- Carries three small centrifuges as one group on rubber buffers, inside a bench-top instrument. 300 a year.
- Coordinates: x to the right of the machine's centreline, y to the rear.
- Motors hang below at (165, -42), (165, -170) and (-54, -163). Each has a 13.8 mm pilot, 5 mm high, and four M3 threads on a 22 mm square.
- A bowl stands above each motor on a flat bottom 100 mm across. It is 122.4 mm wide overall, and its rim stands in a 125 mm deck opening.
- Five buffers, 20 mm across with M6 threads in their tops, stand at (-135, -205), (-135, -120), (250, -205), (250, 5) and (85, 15).
- Keep clear of the cooling fins at x -137 to 15, y -58 to 36. The base ends at y = -240.
- Worst imbalance: one side left unloaded, 7 g short at 40 mm radius, at 3,000 rpm.

Three motors have to keep their places under three deck openings with only 1.3 mm round each bowl, while an unloaded side shakes them with 0.007 × 0.04 × 314² = 28 N.

One flat plate fixes all the centres in a single laser cut, with no bends to add error. It is 4 mm mild steel, zinc plated. Its mass helps: 69,900 mm² × 4 mm × 7.85 g/cm³ is 2.2 kg. Aluminium of that thickness would weigh a third as much, and the group would sway further on its buffers for the same imbalance.

The outline is stepped. A front strip carries the chip motor, and a wider field at the right carries the other two, which leaves the cooling fins free. A tab at the rear reaches the buffer at (85, 15).

Each 14 mm hole centres a motor's pilot, which stands 1 mm above the plate to centre the bowl too. Holes of 3.4 mm take the motor screws, and 6.6 mm holes the buffers' M6 screws.

The part in CadQuery (millimetres):

```python
"""Spindle plate."""

import cadquery as cq

SIDES = (-1, 1)
DECK = 188
CHIP = (-54, -163)
RECOVERY = [(165, -42), (165, -170)]
SPINDLES = [*RECOVERY, CHIP]
BOWL_FOOT = -64
BOWL_HOLE = 14
MOUNT_T = 4
MOUNT = DECK + BOWL_FOOT - MOUNT_T
DAMPERS = [(-135, -205), (-135, -120), (250, -205), (250, 5), (85, 15)]
CLEARANCE = {3: 3.4, 6: 6.6}

spindle_screws = [(x + i * 11, y + j * 11) for x, y in SPINDLES for i in SIDES for j in SIDES]

result = (
    cq.Workplane("XY", origin=(0, 0, MOUNT))
    .polyline([(-150, -220), (265, -220), (265, 28), (72, 28), (72, -8), (100, -8), (100, -105), (-150, -105)])
    .close()
    .extrude(MOUNT_T)
    .edges("|Z")
    .fillet(10)
    .faces(">Z")
    .workplane(origin=(0, 0, MOUNT + MOUNT_T))
    .pushPoints(SPINDLES)
    .hole(BOWL_HOLE)
    .pushPoints(spindle_screws)
    .hole(CLEARANCE[3])
    .pushPoints(DAMPERS)
    .hole(CLEARANCE[6])
)
```
